This tread goes round a caster wheel's PP core and has to bring the wheel to 50 mm. The core's rim is 34.5 mm across and 20 mm wide, with a ridge round its middle, 41 mm across, 2.5 mm wide and cut by twelve 5 mm notches. Fork legs stand 12.5 mm to each side of the wheel's middle and must not be touched. It carries up to 400 N, swivels on the spot on wet, gritty floors, and passes on a braking pull of about 40 N without slipping on the core; 250,000 a year.

Glue or a stretched-on ring could let go in soapy water. I mould the tyre straight over the core, in a PP-based TPE of 90 Shore A that fuses to the PP. It also fills the ridge's notches, so the braking pull doesn't hang on the bond alone.

It is 21 mm wide, so it stands 0.5 mm outside the rim on each side and leaves 2 mm to each leg. The tread is crowned, 0.8 mm lower at its sides than at the seam, and its edges are rounded 1 mm. The wheel therefore rests on its middle and turns more easily on the spot.

The mould parts round the middle of the tread, where the diameter is largest, and leaves a seam 0.15 mm high. Beside the ridge the rubber is over 7 mm thick. That is slow to cool, and it is the price of this rim under a 50 mm tread.

The part in CadQuery (millimetres):

```python
"""Tyre."""

from math import atan2, cos, hypot, pi, radians, sin, sqrt, tan
import cadquery as cq

DRAFT = 1
SLOT_DRAFT = 3
ROOT_R = 0.8
WHEEL_D, WHEEL_W, TREAD_CROWN, TREAD_EDGE, SEAM_R = 50, 21, 0.8, 1, 0.15
RIM_D, RIM_W = 34.5, 20
KEY_D, KEY_W, KEYS, KEY_GAP = 41, 2.5, 12, 5  # the notched ridge that keys the tyre


def lean(height, angle):
    return height * tan(radians(angle))


def make_wheel_centre():
    rim = lean(RIM_W / 2, DRAFT)
    root_x = RIM_D / 2 + rim
    slope = atan2(rim, (RIM_W - KEY_W) / 2)
    root = ROOT_R * tan((pi / 2 - slope) / 2)  # from the sharp corner to the ends of its fillet
    half = (
        cq.Workplane("XZ")
        .lineTo(KEY_D / 2, 0)
        .lineTo(KEY_D / 2, KEY_W / 2 - ROOT_R)
        .tangentArcPoint((KEY_D / 2 - ROOT_R, KEY_W / 2), relative=False)
        .lineTo(root_x + root, KEY_W / 2)
        .tangentArcPoint((root_x - root * sin(slope), KEY_W / 2 + root * cos(slope)), relative=False)
        .lineTo(RIM_D / 2, RIM_W / 2)
        .lineTo(0, RIM_W / 2)
        .close()
        .revolve(360, (0, 0, 0), (0, 1, 0))
    )
    notches = (
        cq.Workplane("XY")
        .polarArray(KEY_D / 2, 180 / KEYS, 360, KEYS)
        .circle(KEY_GAP / 2)
        .extrude(KEY_W / 2, taper=-SLOT_DRAFT)
    )
    return half.cut(notches).mirror("XY", union=True)


def tyre_outside():
    edge_r, lip_r = WHEEL_D / 2 - TREAD_CROWN, (RIM_D + WHEEL_W - RIM_W) / 2
    top_r, side = WHEEL_D / 2 - SEAM_R, WHEEL_W / 2

    # crown arc, and the rounds that join it to the sides
    crown_r = hypot(side, top_r - edge_r) ** 2 / (2 * (top_r - edge_r))
    crown_x = top_r - crown_r
    round_x = crown_x + sqrt((crown_r - TREAD_EDGE) ** 2 - (side - TREAD_EDGE) ** 2)
    scale = crown_r / (crown_r - TREAD_EDGE)
    join_x, join_z = crown_x + (round_x - crown_x) * scale, (side - TREAD_EDGE) * scale

    body = (
        cq.Workplane("XZ")
        .moveTo(lip_r, -side)
        .lineTo(round_x, -side)
        .tangentArcPoint((join_x, -join_z), relative=False)
        .threePointArc((top_r, 0), (join_x, join_z))
        .tangentArcPoint((round_x, side), relative=False)
        .lineTo(lip_r, side)
        .lineTo(RIM_D / 2, RIM_W / 2)
        .lineTo(RIM_D / 2, -RIM_W / 2)
        .close()
        .revolve(360, (0, 0, 0), (0, 1, 0))
    )
    # the mould's seam round the tread
    seam = cq.Workplane("XZ").moveTo(top_r, 0).circle(SEAM_R).revolve(360, (0, 0, 0), (0, 1, 0))
    return body.union(seam)


result = tyre_outside().cut(make_wheel_centre())
```
